The status lamp of a curtain robot sits on a circuit board, 5.8 mm behind the flat seat inside the face wall, and its light has to show at the face. From that seat, the wall's hole of 2.4 mm runs 2.4 mm outward. A black plate lies 1.8 mm inward, with a 2.8 mm hole whose collar ends 4.7 mm inward. The part must not fall out or be pushed in by a finger. Dry rooms, 100,000 a year.

Light has to pass 8.2 mm from the board to the face through narrow holes, so the part is a solid rod of clear grey PC, moulded in a polished tool.

The rod is 2.2 mm across, which leaves 0.1 mm a side in the wall and 0.3 mm in the plate. It ends 0.35 mm below the face, out of the way of scratches. Inward it reaches 4.5 mm, so the collar still surrounds its end and shades it from the side. The collar stops 1.1 mm short of the board, though, and some of the lamp's light can spill sideways there, behind the plate. The collar should grow by 0.9 mm, to 0.2 mm off the board; a lamp of 1.6 x 0.8 mm fits inside its 2.8 mm hole. The 1.3 mm left to the board is for the lamp.

A 3.8 mm flange, 1.8 mm thick, fills the space between seat and plate. It traps the rod both ways without glue. The inner end is bevelled to 1.8 mm to find the plate's hole.

The model, in FreeCAD:

```python
"""Light pipe."""

import FreeCAD as App
import Part
from FreeCAD import Vector

SEAM = 21.6  # the centre body's side
CENTRE_ROWS = [
    (0, 25.0, 53.5, 53.5, 0.82, 0.60),
    (8, 24.7, 53.3, 53.3, 0.82, 0.59),
    (15, 23.9, 52.3, 52.3, 0.81, 0.56),
    (SEAM, 22.6, 50.0, 50.0, 0.79, 0.52),
]
FRONT = -CENTRE_ROWS[0][1]
LAMP_D = 2.2
PAD_X = -22.6  # flat seats inside the front wall
GUARD_FRONT = -20.8


def turned(profile):
    """A round piece about z, from its radii and heights."""
    points = [Vector(x, 0, z) for x, z in profile]
    face = Part.Face(Part.makePolygon(points + points[:1]))
    return Part.makeSolid(face.revolve(Vector(0, 0, 0), Vector(0, 0, 1), 360))


FLANGE = GUARD_FRONT - PAD_X  # what lies between that seat and the guard plate
PROUD = PAD_X - FRONT  # from that seat to the front face

r = LAMP_D / 2

result = turned([(0, -FLANGE - 2.7), (r - 0.2, -FLANGE - 2.7), (r, -FLANGE - 2.4), (r, -FLANGE), (r + 0.8, -FLANGE), (r + 0.8, 0), (r, 0),
               (r, PROUD - 0.5), (r - 0.15, PROUD - 0.35), (0, PROUD - 0.35)])
Part.show(result)
```
